Please design the tyre of a narrow roller that presses a rubber track to the ground beside its drive wheel. Positions are from the track's middle. The track's guide lugs reach out to 33 mm, and a steel side plate stands at 66. The roller's axis lies 55 above the track's inner face. The tyre sits on an aluminium hub, 54 outside, that runs from 30 to 64 and has a knurled band at 42 to 52 with crests of 54.6. The tyre must grip it without a fastener. The drive hub, 26 in radius, turns 96 from the roller's axis. When the machine pitches forward, one roller carries 900 N. It runs at walking pace in grit and water, from -10 to 40 °C. Yearly need: 400.

Grit, water and a rubber running face suit nylon: it doesn't rust and needs no coating. At 400 a year I turn it from cast PA6 bar, which needs no mould for a ring with a 28 mm wall.

The axis height fixes the diameter at 110 mm. Across the track I use the room between lug and plate: the tyre runs from 34 to 64. That clears the guide lugs by 1 and the side plate by 2, and gives 30 mm of width. The drive hub is no limit, since 55 + 26 = 81 mm is less than the 96 between axes.

The bore is a plain 54. Warmed, the tyre slips over the 54.6 knurl; as it cools it shrinks into the crests, about 1 % over its bore, and holds without screws or glue. A 1 mm chamfer leads it on. The outer edges have 2 mm chamfers, so they don't cut the rubber when the track shifts sideways.

The model, in OpenSCAD:

```openscad
// Nose roller.

$fn = 180;

ROAD_D = 110;
NOSE_U = [30, 64];
LUG_GROOVE = 68;
WHEEL_HUB = [54, 42];

// A turned contour as points [r, z], with both corners chamfered.
function stepped(start, d, end, edge, bore = false) =
    let (r = d / 2, way = bore ? -1 : 1)
    [
        [r - way * edge, start],
        [r, start + edge],
        [r, end - edge],
        [r - way * edge, end]
    ];

// The half section outside to inside, revolved about Z.
module turned(outside, inside) {
    rotate_extrude()
        polygon(concat(outside, [for (i = [len(inside) - 1 : -1 : 0]) inside[i]]));
}

turned(
    stepped(LUG_GROOVE / 2, ROAD_D, NOSE_U[1], edge = 2),
    stepped(LUG_GROOVE / 2, WHEEL_HUB[0], NOSE_U[1], edge = 1, bore = true)
);
```
